Needed: 200,000 brackets a year that hold the end of a door closer's arm to a door frame. Measured from the frame's face, the arm's pivot lies 12 mm up, on a pin with a 7.85 mm shank and a 4.35 mm riveted tail, and carries a link 11.2 mm wide, 12.1 mm across its eye, with a 0.5 mm wave washer beside it; the link swings 70 degrees to either side of square. Two 5 mm screws 45 mm apart fix the bracket, and turning it end for end on the same screws has to shift the pivot 16 mm along the frame, to change the closing force, while the arm pushes towards the frame with up to 1,260 N.

A channel of 2 mm DC01 does this in one piece: the floor takes the screws and the two sides become ears for the pin. It is pierced, trimmed and folded in a progressive die, and painted. The 5.2 mm screw holes lie close to the bends, which would pull them out of round, so they are drilled after folding.

The pivot sits 8 mm off the middle of the screws, so turning the bracket moves it 16 mm. The channel is 16 mm wide outside and 12 inside, enough for the link and its washer. The floor is 10 mm below the pivot and the link's eye needs 6.

The ears are 5.5 mm high at the ends and rise to a 7.2 mm radius about the pivot, so metal stands where the load is. One ear has an 8 mm hole for the shank, the other a 4.5 mm hole for the tail. Half the worst push on the tail's ear is 630 / (2 × 4.35) = 72 MPa.

The part in FreeCAD (millimetres):

```python
"""Shoe. Mounting face at z = 0, under the pivot."""

from math import acos, atan2, cos, hypot, pi, sin
import FreeCAD as App
import Part
from FreeCAD import Vector

SHEET = 2
SHOE_L, SHOE_W, SHOE_END_H, SHOE_BEND_R, EAR_R = 59, 16, 5.5, 1.5, 7.2
PIVOT_D = 8
PIVOT_H = 12
PIVOT_OFF = 8
SHOE_FIX, SHOE_FIX_D = 45, 5.2
SHOE_RIVET = (9.4, 1.8, PIVOT_D, SHOE_W - SHEET, 4.5, SHEET, 7, 1.6)

X, Y = Vector(1, 0, 0), Vector(0, 1, 0)


def ear_outline():
    """An ear's top edge as (x, height): a shoulder, the peak that is rounded about the pivot, and the other shoulder."""
    ends = [(PIVOT_OFF + way * SHOE_L / 2, SHOE_END_H) for way in (1, -1)]
    a, b = [atan2(PIVOT_H - z, abs(x)) + pi / 2 - acos(EAR_R / hypot(x, PIVOT_H - z)) for x, z in ends]
    lean, rise = (a - b) / 2, EAR_R / cos((a + b) / 2)
    return [ends[0], (rise * sin(lean), PIVOT_H + rise * cos(lean)), ends[1]]


def edges_along(shape, axis, z):
    """The edges of a shape that run along an axis at height z."""
    return [
        e
        for e in shape.Edges
        if abs(e.tangentAt(e.FirstParameter).dot(axis)) > 0.9999 and abs(e.CenterOfMass.z - z) < 0.1
    ]


right, peak, left = ear_outline()
outline = [(left[0], 0), (right[0], 0), right, peak, left, (left[0], 0)]
profile = Part.Face(Part.makePolygon([Vector(x, -SHOE_W / 2, z) for x, z in outline]))
shoe = profile.extrude(Vector(0, SHOE_W, 0))
shoe = shoe.makeFillet(EAR_R, edges_along(shoe, Y, peak[1]))
shoe = shoe.makeFillet(SHEET / 2, edges_along(shoe, Y, SHOE_END_H))
shoe = shoe.makeFillet(SHOE_BEND_R + SHEET, edges_along(shoe, X, 0))

channel = Part.makeBox(
    2 * SHOE_L,
    SHOE_W - 2 * SHEET,
    2 * PIVOT_H,
    Vector(PIVOT_OFF - SHOE_L, SHEET - SHOE_W / 2, SHEET),
)
channel = channel.makeFillet(SHOE_BEND_R, edges_along(channel, X, SHEET))
shoe = shoe.cut(channel)

pivot = Vector(0, 0, PIVOT_H)
shoe = shoe.cut(Part.makeCylinder(SHOE_RIVET[2] / 2, SHOE_W, pivot, -Y))
shoe = shoe.cut(Part.makeCylinder(SHOE_RIVET[4] / 2, SHOE_W, pivot, Y))

fixings = [
    Part.makeCylinder(SHOE_FIX_D / 2, SHEET, Vector(PIVOT_OFF + way * SHOE_FIX / 2, 0, 0))
    for way in (-1, 1)
]
result = shoe.cut(fixings)
Part.show(result)
```
